Inside a servo motor a friction disc brakes the shaft. Your piece sits on the shaft and drives that disc, which must float freely along it.

Measure from the shaft's shoulder, where the piece butts. The shaft's seat is 11.97 in diameter and 12 long; the piece is bonded to it, and nothing else holds it against the shoulder. Its key is 3 wide and 8 long, centred 5.75 from the shoulder, and its top is 7.2 from the axis. The disc's driving edge lies between 8.7 and 10.5; its hole will be cut to your shape, 0.06 wider. Rotary play there may be 0.7 degree. A fixed plate with a 21 mm bore surrounds the piece, and nothing may reach beyond 12.5.

The brake slips at 1.8 N m at most. At assembly the complete brake is slid on from behind, without force. We build 30,000 motors a year.

The outline is a square, pressed and sintered with its keyway in one go; only the bore is reamed, to 12 mm. At 30,000 a year the die replaces milling and broaching.

The square is 16 mm across flats, with corners trimmed to 19.5 mm, which clears the 21 mm bore by 0.75 mm. The flats are 11.1 mm wide, so 0.06 mm of play gives 0.6 degree.

The keyway points at a corner. There the wall above it is 2.35 mm; under a flat it would be 0.6. At 1.8 N m the key presses with about 280 N on 1.2 x 5 mm, or 47 MPa.

The full square runs to 10.7 mm, past the disc's driving edge. From there to the end at 11.5 a lead-in tapers all round to 0.8 mm a side, so the brake finds its way on. It starts 0.15 mm inside the flats, because the press's punch needs that land.

The part in CadQuery (millimetres):

```python
"""Brake hub."""

import math

import cadquery as cq

HUB_L = 11.5
HUB_SEAT_D = 12
HUB_FLATS, HUB_CORNERS_D = 16, 19.5
HUB_LEAD_IN, HUB_LAND = 0.8, 0.15  # all round its end
HUB_KEY = (8, 3, 3)
HUB_KEYWAY_TO = 7.4


def hub_section(inset=0.0, z=0.0):
    """The square that drives the friction disc; one corner points along x."""
    flat = HUB_FLATS / 2 - inset
    r = HUB_CORNERS_D / 2 - inset
    half = math.sqrt(r**2 - flat**2)  # half the length of a flat
    x, y = (flat + half) / math.sqrt(2), (flat - half) / math.sqrt(2)
    return (
        cq.Workplane("XY", origin=(0, 0, z))
        .moveTo(x, -y)
        .threePointArc((r, 0), (x, y))
        .lineTo(y, x)
        .threePointArc((0, r), (-y, x))
        .lineTo(-x, y)
        .threePointArc((-r, 0), (-x, -y))
        .lineTo(-y, -x)
        .threePointArc((0, -r), (y, -x))
        .close()
    )


def hub_bore(stock=0.0):
    keyway = cq.Workplane("XY").box(
        HUB_KEYWAY_TO, HUB_KEY[1] + 0.06, HUB_L, centered=(False, True, False)
    )
    return cq.Workplane("XY").circle(HUB_SEAT_D / 2 - stock).extrude(HUB_L).union(keyway)


stock = 0.0

# lead-in for the friction disc, inside the land that the press's punch needs
lead_in = cq.Solid.makeLoft(
    [
        hub_section(HUB_LAND, HUB_L - HUB_LEAD_IN).val(),
        hub_section(HUB_LEAD_IN, HUB_L).val(),
    ],
    True,
)

hub = (
    hub_section()
    .extrude(HUB_L - HUB_LEAD_IN)
    .union(cq.Workplane(obj=lead_in))
    .cut(hub_bore(stock))
)

result = hub
```
